We need an open tray for the moving cable chains of an overhead machine. Four in a row cover 10.4 m behind the girder and a fifth lies beside a runway, so 60 a year. All five should be interchangeable.

The chain is 160 mm wide and 70 mm high and lies along the centreline. Loose cables run beside it, out to 115 mm from the centreline. Conduit clamps inside are 100 mm high. From one end and the centreline, M6 fixings are wanted at 300 mm (48 mm each side), at 420 mm (38 and 86 mm each side) and at 830 mm for the chain's fixed end (55 mm each side). The supports are welded on underneath, at most 1,100 mm apart. Chain and cables weigh about 6 kg/m. Indoor use, dry.

One folded channel does the whole job: a flat floor for the chain, and two walls that keep it and the cables in and stiffen the floor between supports. It is laser-cut from 3 mm mild steel and gets two bends with a 4 mm inside radius.

The outside width of 250 mm leaves 122 mm each side of the centreline, so the outermost cable at 115 mm lies inside the wall. The walls are 110 mm high outside and 107 mm inside, a little above the clamps. A quarter of 10.4 m gives the length of 2,600 mm.

All eight 6.6 mm holes are cut in every piece, although no place uses them all. That keeps a single drawing for all five positions. The sheet is too thin for a good M6 thread, so the holes are plain and the screws take nuts underneath.

CAD program (build123d, mm):

```python
"""Trough."""

import math
from collections import namedtuple
from build123d import *

X, Y, Z = Vector(1, 0, 0), Vector(0, 1, 0), Vector(0, 0, 1)
UP = (Align.CENTER, Align.CENTER, Align.MIN)
BOTH = (-1, 1)
Tube = namedtuple("Tube", "w h wall length")  # corner radius: two walls
Fold = namedtuple("Fold", "path thick radius width")  # path: the corners of the sheet's middle line
Holes = namedtuple("Holes", "kind d spots depth along pitch")
Chain = namedtuple("Chain", "heading near far")  # the way it leaves the carriage or bridge, and its links before and after the bend
Holder = namedtuple("Holder", "bore length width height ears foot")
COARSE = {3: 0.5, 4: 0.7, 5: 0.8, 6: 1, 8: 1.25, 10: 1.5, 12: 1.75, 14: 2, 16: 2}
CLEAR = {3: 3.4, 4: 4.5, 5: 5.5, 6: 6.6, 8: 9, 10: 11, 12: 13.5, 16: 17.5}
SUNK_HEAD = 13.44  # ISO 10642 M6
DRILL_POINT = math.tan(math.radians(31))


def holes(kind, d, spots, depth, along=-Z, pitch=None):
    """kind: through, sunk (through and countersunk), blind, flat (a counterbore), reamed, tapped or tapped blind."""
    return Holes(kind, d, [tuple(p) for p in spots], depth, tuple(along), pitch or COARSE.get(d))


def channel(web, leg, thick, radius, length, other_leg=None):
    """A folded channel of these outside sizes: the web lies on y = 0 and the legs point to +y."""
    half = (web - thick) / 2
    return Fold([(-half, leg), (-half, thick / 2), (half, thick / 2), (half, other_leg or leg)], thick, radius, length)


T3 = 3.04
T10 = 9.53
BIG_HOLDER, SMALL_HOLDER = Holder(55, 90, 76, 100, 48, 12), Holder(17, 50, 30, 44, 24, 8)
LINK_PITCH = 100
LINK_H = 70
LINK_BEND = 30
LINK_BOLTS = 55
TRAVEL_CHAIN = Chain(0, 29, 15)


def chain_headings(chain, rolled=0):
    """The heading of each link when its axis has moved by that many double pitches."""
    return [chain.heading - min(max(LINK_BEND * (k + rolled), 0), 180) for k in range(1 - chain.near, 180 // LINK_BEND + chain.far)]


def chain_pins(chain, first):
    pins = [Vector(first)]
    for heading in chain_headings(chain):
        pins.append(pins[-1] + (X * math.cos(math.radians(heading)) + Z * math.sin(math.radians(heading))) * LINK_PITCH)
    return pins


GIRDER = Tube(406.4, 152.4, T10, 6000)
GIRDER_MID = 1400
END_GIRDER = GIRDER._replace(length=2300)
GIRDER_HALF = GIRDER.length / 2 + END_GIRDER.length
GIRDER_FROM = GIRDER_MID - GIRDER_HALF
GIRDER_LOW = -GIRDER.w / 2
TROUGH, TROUGH_Y, TROUGH_HOLDER = channel(250, 110, T3, 4, 2600), 645, 300
TROUGH_FLOOR = GIRDER_LOW + T3
MOTOR_LANE = 62
MOTOR_HOLDER = 420
TOW_X = 730
TOW_Z = TROUGH_FLOOR + LINK_H / 2 + LINK_PITCH / math.tan(math.radians(LINK_BEND / 2))
TOW_PINS = chain_pins(TRAVEL_CHAIN, (TOW_X - LINK_PITCH / 2, TROUGH_Y, TOW_Z))
TROUGH_BOLTS = [(s * BIG_HOLDER.ears, T3, TROUGH_HOLDER) for s in BOTH] + [(k * MOTOR_LANE + s * SMALL_HOLDER.ears, T3, MOTOR_HOLDER) for k in BOTH for s in BOTH]
TROUGH_CHAIN_SEAT = (TOW_PINS[-1].X + LINK_PITCH / 2 - GIRDER_FROM) % TROUGH.width
TROUGH_BOLTS += [(s * LINK_BOLTS, T3, TROUGH_CHAIN_SEAT) for s in BOTH]


def round_corners(sketch, corners, radii):
    for corner, radius in zip(corners, radii):
        fillet(sketch.vertices().sort_by_distance(Vector(corner))[0], radius)


def turns_left(path):
    return [(Vector(b) - Vector(a)).cross(Vector(c) - Vector(b)).Z > 0 for a, b, c in zip(path, path[1:], path[2:])]


def folded_section(fold):
    path = [Vector(p) for p in fold.path]
    lefts = [Z.cross((b - a).normalized()) for a, b in zip(path, path[1:])]
    mitres = [(a + b) / (1 + a.dot(b)) * (fold.thick / 2) for a, b in zip(lefts[:1] + lefts, lefts + lefts[-1:])]
    left, right = ([p + m * s for p, m in zip(path, mitres)] for s in (1, -1))
    with BuildSketch() as section:
        Polygon(*right, *left[::-1], align=None)
        round_corners(section, left[1:-1], [fold.radius + fold.thick * (not turn) for turn in turns_left(path)])
        round_corners(section, right[1:-1], [fold.radius + fold.thick * turn for turn in turns_left(path)])
    return section.sketch


def tap_drill(row):
    """Diameter and depth of the core hole of a blind thread."""
    return round(row.d - row.pitch + 0.001, 1), row.depth + 3 * row.pitch


def drill(*rows):
    for row in rows:
        mouths = [Plane(spot, z_dir=row.along) for spot in row.spots]
        with Locations(*mouths):
            Cylinder(row.d / 2, row.depth, align=UP, mode=Mode.SUBTRACT)
            if row.kind == "sunk":
                Cone(SUNK_HEAD / 2, 0, SUNK_HEAD / 2, align=UP, mode=Mode.SUBTRACT)
            if row.kind in ("blind", "reamed", "tapped blind"):
                d, depth = tap_drill(row) if row.kind == "tapped blind" else (row.d, row.depth)
                Cylinder(d / 2, depth, align=UP, mode=Mode.SUBTRACT)
                with Locations((0, 0, depth)):
                    Cone(d / 2, 0, d / 2 * DRILL_POINT, align=UP, mode=Mode.SUBTRACT)


with BuildPart() as trough:
    extrude(folded_section(TROUGH), TROUGH.width, Z)
    drill(holes("through", CLEAR[6], TROUGH_BOLTS, T3, -Y))

result = trough.part
```
